On a robot's turret, each large motor passes through a window in a side cheek. Its brake and encoder stick out on the inside, among moving links, and need a cover.

- Window: 91 mm square with 16 mm corner radii. The cheek's inner face is flat round it and can be tapped.
- The motor's body, 86 mm square, ends level with that face. The tail beyond it is 80 mm in diameter and 27 mm long.
- For belt tension the motor shifts 1.5 mm either way; the cover stays put.
- A moving link passes 30.7 mm from the cheek's face. The cover must stay clear of it.
- Coolant mist and chips must not get through the window (IP54).
- Two per robot, 600 a year.

The cap is as shallow as the tail allows. It is 27.5 mm deep inside, with a 2 mm top, so it stands 29.5 mm off the cheek and 1.2 mm clear of the link. The bore is 85 mm, which keeps 1 mm round the tail when the motor is fully shifted. A square recess 1.5 mm deep keeps the cap off the motor's body.

The foot is 122 mm across, because the window's corners reach 57.7 mm from the centre. That leaves a closed land of 3.3 mm even there. Screws can't stand at the corners, so eight M4 screws stand in pairs at the middles of the four sides, on a 104 mm circle, with sunk heads.

Above the foot the cap narrows to 92 mm, with a wall of 3.5 mm. I mill it from 6061 plate on both faces. At 600 a year that avoids a die, and the rigid foot seats flat on the cheek.

Flat metal on metal still lets mist creep through, and alone would miss IP54. So before the cap is screwed down, its foot gets an unbroken 1.5 mm bead of liquid gasket between the window and the screw holes, where the land is 3.1 mm wide at its narrowest. What squeezes into the window is wiped off before the motor goes in, so that the motor can still shift. A cap that has been off gets a fresh bead.

The model, in FreeCAD:

```python
"""Motor cap. Covers a main motor's brake and encoder."""

import math
import FreeCAD as App
import Part
from FreeCAD import Vector

CLEARANCE = {3: 3.4, 4: 4.5, 5: 5.5, 6: 6.6, 8: 9}
COUNTERBORE = {3: 6.5, 4: 8, 5: 10, 6: 11, 8: 15}
MOTOR_BRAKE = (80, 19)
MOTOR_WINDOW, MOTOR_CAP_R, MOTOR_CAP_H, MOTOR_CAP_FOOT, MOTOR_CAP_PCD = 91, (61, 46), 29.5, 14, 104
BRACKET_TRAVEL = 3


def polar(radius, angle):
    return (radius * math.cos(math.radians(angle)), radius * math.sin(math.radians(angle)))


def ring(diameter, count, start=0):
    return [polar(diameter / 2, start + 360 * k / count) for k in range(count)]


MOTOR_CAP_SCREWS = [p for turn in (-12, 12) for p in ring(MOTOR_CAP_PCD, 4, turn)]


def disc(radius, z0, z1, chamfer):
    """A cylinder about Z with its top edge chamfered."""
    solid = Part.makeCylinder(radius, z1 - z0, Vector(0, 0, z0))
    return solid.makeChamfer(chamfer, [e for e in solid.Edges if e.CenterOfMass.z > z1 - 0.01])


def counterbores(z, points, thread, depth, head):
    wide, narrow = COUNTERBORE[thread] / 2, CLEARANCE[thread] / 2
    tools = []
    for x, y in points:
        tools.append(Part.makeCylinder(wide, head, Vector(x, y, z - head)))
        tools.append(Part.makeCylinder(narrow, depth, Vector(x, y, z - depth)))
    return tools


def motor_window(height):
    block = Part.makeBox(MOTOR_WINDOW, MOTOR_WINDOW, height, Vector(-MOTOR_WINDOW / 2, -MOTOR_WINDOW / 2, 0))
    return block.makeFillet(16, [e for e in block.Edges if e.BoundBox.ZLength > height / 2])


foot, head = MOTOR_CAP_R
# The foot is bedded on the cheek in liquid gasket, inside the screw holes, which isn't drawn
cap = disc(foot, 0, MOTOR_CAP_FOOT, 4).fuse(disc(head, MOTOR_CAP_FOOT, MOTOR_CAP_H, 2)).removeSplitter()
cap = cap.cut(motor_window(1.5))
cap = cap.cut(Part.makeCylinder((MOTOR_BRAKE[0] + BRACKET_TRAVEL + 2) / 2, MOTOR_CAP_H - 2))
cap = cap.cut(counterbores(MOTOR_CAP_FOOT, MOTOR_CAP_SCREWS, 4, MOTOR_CAP_FOOT, 4))

result = cap.removeSplitter()
Part.show(result)
```
